Design the body that turns on J1 and carries the robot's shoulder. Datum: J1's upright axis at its reducer's output face; x forward.

- Below: output 380 across, standing 5 into you; six M20 threads at radius 155, at 60°, 180° and 300°, each ±18°. Cables rise through the middle in a 115 bush.
- J1 motor plinth: axis x -155, its four feet 45 up on a 215 circle, with a 64 pilot reaching down.
- Shoulder axis: x 400, 555 up. Two reducers enter from outside: 284 spigots, flanges seated 255 either side of the middle, twelve M12 each on 304.
- Between them, arm and crank fill 195 each side. The arm swings 75° both ways from upright; the crank reaches 458 from the axis and swings from 20° to 160° behind the arm, less where the arm leans back.
- Balancer eye: x -150, 225 up, 142 to the far side, 30 wide; its pin is 30 across where you hold it; 12 kN.
- J1 reducer's grease room: open toward you, and vented through you at x 100.
- Mastering pins, 8 across, with the arm leaning 70° back and the forearm rising 5°: one goes down through you into the base at x -260, and one through each cheek, into the crank on the near side and the arm on the far side, on their centre lines 178 from the shoulder axis.

Peaks: 13.5 kNm per shoulder reducer, 7.8 kNm at J1. 25 a year.

Two cheeks on a round foot, hollow between and leaning forward, suit a sand casting. Ductile iron takes the shock loads, and one pattern serves every cell.

The cheeks' inner faces stand 200 from the middle, 5 clear of arm and crank, and 201 round the shoulder. That leaves reducer seats 54 long, in bosses that the draft brings down to 382 across at their faces. Both seats are machined from outside, with 3 mm of stock on their faces. The threads for the flange screws are 29 deep.

The floor is cast 56 thick. The J1 seat, cut 8 deep from below, and spot-faces 3 deep from above leave 45, which brings the plinth's feet to their height. No face mill reaches it past the cheeks, so it stays as cast and is only spot-faced under the bolts, a vent plug and the plinth's feet. The plinth's pilot is located by a bore cut from below together with the J1 seat, so motor and reducer stay aligned.

A lug 50 thick, 4 clear of the eye, holds the balancer's pin. An M16 thread on the far cheek takes a lifting eye.

CAD program (CadQuery, mm):

```python
"""Turret. x forward, y up, z to the near side; the origin is on J1's axis at the base's feet, 275 below the J1 reducer's output face."""

import math
import cadquery as cq

SHOULDER_X, SHOULDER_H = 400, 830  # the shoulder axis: ahead of J1's axis, and above the base's feet
ARM_LEAN, FOREARM_RISE = 70, 5
STOCK, DRAFT = 3, 2  # castings: machining stock, degrees; the patterns' fillets in inside corners are left out
LEAD_IN = 0.6
PITCH = {12: 1.75, 16: 2}
CLEAR = {20: 22}
FINE = 1.5  # pitch of glands, plugs and water fittings
CENTRE = ((0, 0),)


def polar(r, angle):
    return r * math.cos(math.radians(angle)), r * math.sin(math.radians(angle))


def bolt_circle(d, count):
    return [polar(d / 2, 180 / count + 360 * k / count) for k in range(count)]


def hull(a, b, z=0):
    """Two circles (x, y, r) and their tangents."""
    aim = math.degrees(math.atan2(b[1] - a[1], b[0] - a[0]))
    spread = math.degrees(math.acos((a[2] - b[2]) / math.dist(a[:2], b[:2])))

    def on(c, angle):
        x, y = polar(c[2], aim + angle)
        return c[0] + x, c[1] + y

    return (
        cq.Workplane("XY", origin=(0, 0, z))
        .moveTo(*on(a, spread))
        .threePointArc(on(a, 180), on(a, -spread))
        .lineTo(*on(b, -spread))
        .threePointArc(on(b, 0), on(b, spread))
        .close()
    )


def mound(profile, height, edge, draft=DRAFT):
    """A drafted extrusion with a rounded crown."""
    return profile.extrude(height, taper=draft).faces(">Z").edges().fillet(edge)


def rod(at, d, z0, z1, spots=CENTRE):
    return cq.Workplane(at).workplane(offset=z0).pushPoints(spots).circle(d / 2).extrude(z1 - z0)


def seat(at, d, depth):
    """A bore with a lead-in at its mouth."""
    cone = cq.Solid.makeCone(d / 2, d / 2 + 2 * LEAD_IN, 2 * LEAD_IN, at.toWorldCoords((0, 0, -LEAD_IN)), at.zDir)
    return rod(at, d, -depth, 0).union(cq.Workplane(obj=cone))


def tap(at, d, depth, spots=CENTRE, pitch=0):
    """Threaded holes at their major diameter, with the core drilled two pitches deeper."""
    pitch = pitch or PITCH[d]
    return rod(at, d, -depth, 0.5, spots).union(rod(at, d - pitch, -depth - 2 * pitch, 0, spots))


def cross_section(x, y0, y1, z0, z1, n, slope):
    """The outline across x: y0 to y1 wide at the parting, z0 to z1 high; n: 2 an ellipse, 6 nearly square. Both halves lean in by slope, the draft."""
    y, half, edges = (y0 + y1) / 2, (y1 - y0) / 2, []
    for high in (z1, z0):
        lean = min(slope * abs(high), 0.6 * half)
        turns = [k * math.pi / 400 for k in range(401)]
        rise = [abs(math.sin(t)) ** (2 / n) if 0 < k < 400 else 0 for k, t in enumerate(turns)]
        fine = [
            cq.Vector(x, y + (half - lean * r) * math.copysign(abs(math.cos(t)) ** (2 / n), math.cos(t)), high * r)
            for t, r in zip(turns, rise)
        ]
        run = [0]
        for a, b in zip(fine, fine[1:]):
            run.append(run[-1] + (b - a).Length)
        points = [fine[0]]
        for k in range(1, 16):
            s = run[-1] * k / 16
            i = max(j for j, length in enumerate(run) if length <= s)
            points.append(fine[i] + (fine[i + 1] - fine[i]) * ((s - run[i]) / (run[i + 1] - run[i])))
        points.append(fine[-1])
        ways = [cq.Vector(0, -lean, way * high).normalized() * (run[-1] / 16) for way in (1, -1)]
        edges.append(cq.Edge.makeSpline(points, tangents=ways, parameters=list(range(17)), scale=False))
    return cq.Wire.assembleEdges(edges)


def even(rows, count=20):
    """Rows at even steps, on curves that pass through the given ones without overshoot."""
    gaps = [math.hypot(b[0] - a[0], max(abs(v - u) for u, v in zip(a[1:5], b[1:5]))) for a, b in zip(rows, rows[1:])]
    rates = [[(v - u) / h for u, v in zip(a, b)] for a, b, h in zip(rows, rows[1:], gaps)]
    slopes = [
        rates[0],
        *([2 * p * q / (p + q) if p * q > 0 else 0 for p, q in zip(a, b)] for a, b in zip(rates, rates[1:])),
        rates[-1],
    ]
    out = []
    for i in range(count):
        s, k = i * sum(gaps) / (count - 1), 0
        while k < len(gaps) - 1 and s > gaps[k]:
            s, k = s - gaps[k], k + 1
        t, h = s / gaps[k], gaps[k]
        out.append([
            (1 + 2 * t) * (1 - t) ** 2 * a + t * (1 - t) ** 2 * h * p + t * t * (3 - 2 * t) * b + t * t * (t - 1) * h * q
            for a, b, p, q in zip(rows[k], rows[k + 1], slopes[k], slopes[k + 1])
        ])
    return out


def body(rows):
    """A smooth solid along x through rows (x, y0, y1, z0, z1, n), drafted from z = 0."""
    rows = even(rows)
    near = [(rows[max(k - 1, 0)], rows[min(k + 1, len(rows) - 1)]) for k in range(len(rows))]
    steep = [min(math.hypot(1, max(abs(b[1] - a[1]), abs(b[2] - a[2])) / (b[0] - a[0])), 4) for a, b in near]
    return cq.Solid.makeLoft([cross_section(*r, math.tan(math.radians(DRAFT)) * s) for r, s in zip(rows, steep)])


EYE_REACH = 27
MOTOR_CIRCLE, MOTOR_SCREW = 215, 12
J1_OUTPUT, J1_POST_R, J1_POST_SPREAD, J1_BOLT = 380, 155, 18, 20
J1_RECESS = 5  # how deep the output sits in its link
SHOULDER_SPIGOT, SHOULDER_CIRCLE, SHOULDER_SCREW, SHOULDER_COUNT = 284, 304, 12, 12
SHOULDER_FLANGE_Z = 65

J1_MOTOR_X = -J1_POST_R
J1_FACE = 275  # the J1 reducer's output, above the base's feet
MASTER_PIN = 8
J1_MASTER = (-260, 0)
SHOULDER_MASTER = 178
HUB_Z, CHEEK_IN, TURRET_DECK = 190, 200, 320  # the shoulder reducers' output faces; half the gap between the cheeks; the floor between them
PLINTH_PILOT = 64
CHEEK_Z, FLOOR_T = HUB_Z + SHOULDER_FLANGE_Z, TURRET_DECK - J1_FACE
UPRIGHT = cq.Location(cq.Plane((0, 0, 0), (0, 1, 0), (0, 0, -1)))
TURRET_ROWS = [
    (267, -272, 245, -245, 245, 2.1),
    (330, -285, 268, -250, 250, 2.3),
    (390, -265, 385, -250, 250, 2.9),
    (455, -225, 505, -250, 250, 4),
    (540, -160, 545, -250, 250, 5),
    (640, -10, 560, -250, 250, 5.5),
    (740, 140, 562, -248, 248, 5.5),
    (830, 225, 565, -244, 244, 5.5),
]
TURRET_ROOM = [
    (h, -420, front, -CHEEK_IN, CHEEK_IN, 7)
    for h, front in ((TURRET_DECK + STOCK, 200), (390, 330), (455, 460), (540, 516), (640, 532), (680, 532))
]
BALANCER_FOOT = (-150, 500)
BALANCER_Z = -142
LUG_T = 50
LUG_GAP = 4
LUG_BORE = 30
BALANCER_EYE = 30
PIN_Z = BALANCER_Z - BALANCER_EYE / 2 - LUG_GAP - LUG_T
HARNESS_BORE = 114
J1_VENT = (100, 0)  # opened while the reducer is greased

CHEEKS = [cq.Plane((SHOULDER_X, SHOULDER_H, way * CHEEK_Z), (1, 0, 0), (0, 0, way)) for way in (1, -1)]
J1_SEAT = cq.Plane((0, J1_FACE, 0), (1, 0, 0), (0, -1, 0))
J1_MOUTH = cq.Plane((0, J1_FACE - J1_RECESS, 0), (1, 0, 0), (0, -1, 0))
TURRET_FLOOR = cq.Plane((0, TURRET_DECK, 0), (1, 0, 0), (0, 1, 0))
J1_MOTOR_SEAT = cq.Plane((J1_MOTOR_X, TURRET_DECK, 0), (1, 0, 0), (0, 1, 0))
TURRET_PIN = cq.Plane((*BALANCER_FOOT, PIN_Z), (1, 0, 0), (0, 0, -1))
EYE_SEAT = cq.Plane((SHOULDER_X, SHOULDER_H + 186, -226), (1, 0, 0), (0, 1, 0))  # its eye lifts the bare casting


def lug(more, z=0):
    return hull((*BALANCER_FOOT, 38 + more), (-115, 350, 60 + more), z)


# the casting's outside
shoulder = mound(cq.Workplane("XY").center(SHOULDER_X, SHOULDER_H).circle(200), CHEEK_Z + STOCK, 5)
skin = (
    cq.Workplane(obj=body(TURRET_ROWS).moved(UPRIGHT))
    .union(shoulder.union(shoulder.mirror("XY")))
    .union(mound(lug(0), 20, 5, 1.2).union(mound(lug(0), STOCK - PIN_Z, 5, 1.2).mirror("XY")))
)

# the room between the cheeks, around the balancer's lug
room = (
    cq.Workplane(obj=body(TURRET_ROOM).moved(UPRIGHT))
    .union(
        cq.Workplane("XY")
        .box(780, 465, 2 * (CHEEK_IN + 1), centered=False)
        .translate((-120, 625, -CHEEK_IN - 1))
    )
    .cut(lug(2, -300).extrude(PIN_Z + LUG_T + 300))
    .union(
        cq.Workplane("XY", origin=(SHOULDER_X, SHOULDER_H, 0))
        .circle(SHOULDER_SPIGOT / 2 - STOCK)
        .extrude(CHEEK_Z + STOCK, both=True)
    )
    .union(rod(J1_SEAT, HARNESS_BORE, -70, 50))
)

turret = skin.cut(room)

# shoulder reducers' seats, with tooling holes and master pins
for at, angle in zip(CHEEKS, (180 + FOREARM_RISE, -90 - ARM_LEAN)):
    turret = (
        turret.cut(rod(at, 338, 0, STOCK + 1))
        .cut(seat(at, SHOULDER_SPIGOT, CHEEK_Z - CHEEK_IN))
        .cut(tap(at, SHOULDER_SCREW, 29, bolt_circle(SHOULDER_CIRCLE, SHOULDER_COUNT)))
        .cut(rod(at, 8, STOCK - 60, STOCK + 0.5, bolt_circle(358, 4)))
        .cut(rod(at, MASTER_PIN, STOCK - 60, STOCK + 0.5, [polar(SHOULDER_MASTER, angle)]))
    )

# the face and recess that take the J1 reducer's output, and the J1 motor's pilot
turret = (
    turret.cut(rod(J1_MOUTH, 426, 0, STOCK + 1))
    .cut(seat(J1_MOUTH, J1_OUTPUT, J1_RECESS))
    .cut(rod(J1_MOUTH, PLINTH_PILOT, -(J1_RECESS + FLOOR_T + STOCK + 2), 0.5, [(J1_MOTOR_X, 0)]))
)

# floor: spot faces, then holes
output_bolts = [polar(J1_POST_R, 60 + 120 * k + side * J1_POST_SPREAD) for k in range(3) for side in (-1, 1)]
motor_screws = bolt_circle(MOTOR_CIRCLE, 4)
turret = (
    turret.cut(rod(TURRET_FLOOR, 34, 0, 3 * STOCK, [*output_bolts, J1_VENT]))
    .cut(rod(J1_MOTOR_SEAT, 34, 0, 3 * STOCK, motor_screws))
    .cut(rod(TURRET_FLOOR, CLEAR[J1_BOLT], -FLOOR_T, 0.5, output_bolts))
    .cut(tap(J1_MOTOR_SEAT, MOTOR_SCREW, 26, motor_screws))
    .cut(rod(TURRET_FLOOR, 8, -FLOOR_T, 0.5, [J1_VENT]))
    .cut(tap(TURRET_FLOOR, 12, 15, [J1_VENT], pitch=FINE))
    .cut(rod(TURRET_FLOOR, MASTER_PIN, STOCK - 60, STOCK + 0.5, [J1_MASTER]))
)

# balancer's pin and lifting eye
turret = (
    turret.cut(rod(TURRET_PIN, 44, 0, 3 * STOCK))
    .cut(rod(TURRET_PIN, LUG_BORE, -LUG_T, 0.5))
    .cut(rod(EYE_SEAT, 38, 0, 5 + 2 * STOCK))
    .cut(tap(EYE_SEAT, 16, EYE_REACH + 2 * PITCH[16]))
)

result = turret
```
